Under each ankle of a 19.5 kg walking robot, a stiff part has to spread the load over the foot. Measured from the ankle's centre (x sideways, y rearward), the ankle's bracket rests on it from y = -19 to 49 and is 30 mm wide. The bracket has M4 threads at x = ±10, y = 0 and 29, and 3 mm dowels at x = 0 in the same two rows. A soft shoe, 71 mm wide inside and reaching from y = -115 to 65, has bosses for 2.9 mm screws at (±16, -80), (±26, -28) and (±27, 16). A rubber sole is bonded on from below; its raised rim stands round the part, 69 mm wide inside and reaching from y = -114 to 64. The ankle can press the toe down with 340 N, 118 mm ahead of its centre. A year's robots need 1,000.

Bending from the toe decides the thickness. The weakest section runs through the shoe's screws at y = -28, where about 59 mm of width is left. There 340 N acts on a 90 mm lever, which is 31 N m. At 5 mm thick that gives 31,000 / (59 x 5² / 6) = 126 MPa, under half of what 6061-T6 bears before it yields.

The part is flat, so it is cut by laser with all its screw holes. The outline follows the shoe, stays 0.3 mm inside the sole's rim and measures 177 x 68 mm, which supports the rubber almost to its edge. The four bracket holes are 4.5 mm and the six shoe holes 3.6 mm, all with play.

Play is wrong for the two dowels, which hold the foot straight under the ankle. Their 3.02 mm holes are reamed on a mill afterwards, because a laser doesn't hold that fit or the distance between them.

CAD program (CadQuery, mm):

```python
"""Foot plate."""

import cadquery as cq

CLEARANCE = {2: 2.4, 2.5: 2.9, 3: 3.4, 4: 4.5, 5: 5.5}
DOWEL_D = 3
PRESS = 0.02
FOOT_PLATE_T = 5
SHOE = [(-80, -37, 37, -40, -2, 2.6, -20), (-66, -37.5, 37.5, -40, 0, 2.65, -20), (-48, -37.5, 37.5, -40, 6, 2.9, -20), (-15, -35.5, 35.5, -40, 17, 3.6, -20), (16, -36, 36, -40, 19, 4.8, -20), (31, -36, 36, -40, 19, 5, -20)]
FOOT_DOWELS = [(0, 0), (0, 29)]
FOOT_SCREWS, SHOE_SCREWS = [(x, y) for x in (-10, 10) for _, y in FOOT_DOWELS], [(x * s, y) for x, y in ((16, -80), (26, -28), (27, 16)) for s in (-1, 1)]


def foot_outline(grow):
    """The shoe's rim, grown or shrunk."""
    right = [(r[2] + grow, r[0]) for r in SHOE]
    left = [(-x, y) for x, y in reversed(right)]
    (x0, y0), (x1, y1) = right[0], right[-1]
    return (
        cq.Workplane("XY")
        .moveTo(x0, y0)
        .spline(right, tangents=[(0, 1), (0, 1)])
        .threePointArc((0, y1 + x1), (-x1, y1))
        .spline(left, tangents=[(0, -1), (0, -1)])
        .threePointArc((0, y0 - x0), (x0, y0))
        .close()
    )


def foot_plate():
    return (
        foot_outline(-3.3)
        .extrude(FOOT_PLATE_T)
        .faces(">Z")
        .workplane(origin=(0, 0, 0))
        .pushPoints(FOOT_SCREWS)
        .hole(CLEARANCE[4])
        .pushPoints(SHOE_SCREWS)
        .hole(2 * 1.8)
        .pushPoints(FOOT_DOWELS)
        .hole(DOWEL_D + PRESS)
    )


result = foot_plate()
```
